- Job: the green status lamp on the front of a wafer-loading machine. It must be seen from straight ahead and from along the aisle.
- Datum: the front of a 0.5 mm decorative film. Behind it lie 0.5 mm of tape and a 3 mm metal panel.
- The film has a hole of 26.6 mm and the panel one of 26.2 mm, on the same axis. The film's cut edge must be hidden.
- A circuit board with the light source stands 3.9 mm behind the panel's rear face; keep that gap free.
- Neighbouring lamps are 41 mm away, centre to centre.
- Clean room, 15 to 30 °C, wiped with diluted isopropanol. No load but a cleaning hand.
- 400 a year in green. The seven other lamps of each machine share the shape, in four more colours.

The lens has to locate itself, hide the film's edge and show light sideways.

A 26 mm spigot enters the 26.2 mm panel hole with 0.1 mm of play all round. It is 4 mm long, the sum of film, tape and panel, so it ends flush with the panel's back and leaves the board's gap free. With that play the lens would slip out under a cleaning hand, so it is glued to the panel: a little clear, solvent-free glue that bonds acrylic to metal goes into the 0.1 mm gap from behind, before the panel is mounted. The 31 mm rim covers the film by 2.2 mm round its hole, and leaves 10 mm between neighbouring lamps.

Above a 1 mm edge the front is a dome, 7 mm high in all with a radius of about 23 mm. A flat disc would show only its thin edge along the aisle.

I turn it from tinted cast acrylic rod and polish it. With five colours in small lots, changing the bar is simpler than running a mould. Strong alcohol can craze acrylic, so wiping with the diluted cleaner needs a test.

The part in CadQuery (millimetres):

```python
"""Green lens."""

import math
import cadquery as cq

LENS_D, LENS_H, LENS_SPIGOT = 31, 7, 26


def make_lens():
    # Spherical dome, level at its top and meeting the rim at z = 1
    rise = LENS_H - 1
    radius = ((LENS_D / 2) ** 2 + rise**2) / (2 * rise)
    half_angle = math.asin(LENS_D / 2 / radius) / 2
    dome_mid = (
        radius * math.sin(half_angle),
        LENS_H - radius * (1 - math.cos(half_angle)),
    )

    return (
        cq.Workplane("XZ")
        .moveTo(0, LENS_H)
        .lineTo(0, -4)
        .lineTo(LENS_SPIGOT / 2, -4)
        .lineTo(LENS_SPIGOT / 2, 0)
        .lineTo(LENS_D / 2, 0)
        .lineTo(LENS_D / 2, 1)
        .threePointArc(dome_mid, (0, LENS_H))
        .close()
        .revolve(360, (0, 0, 0), (0, 1, 0))
    )


result = make_lens()
```
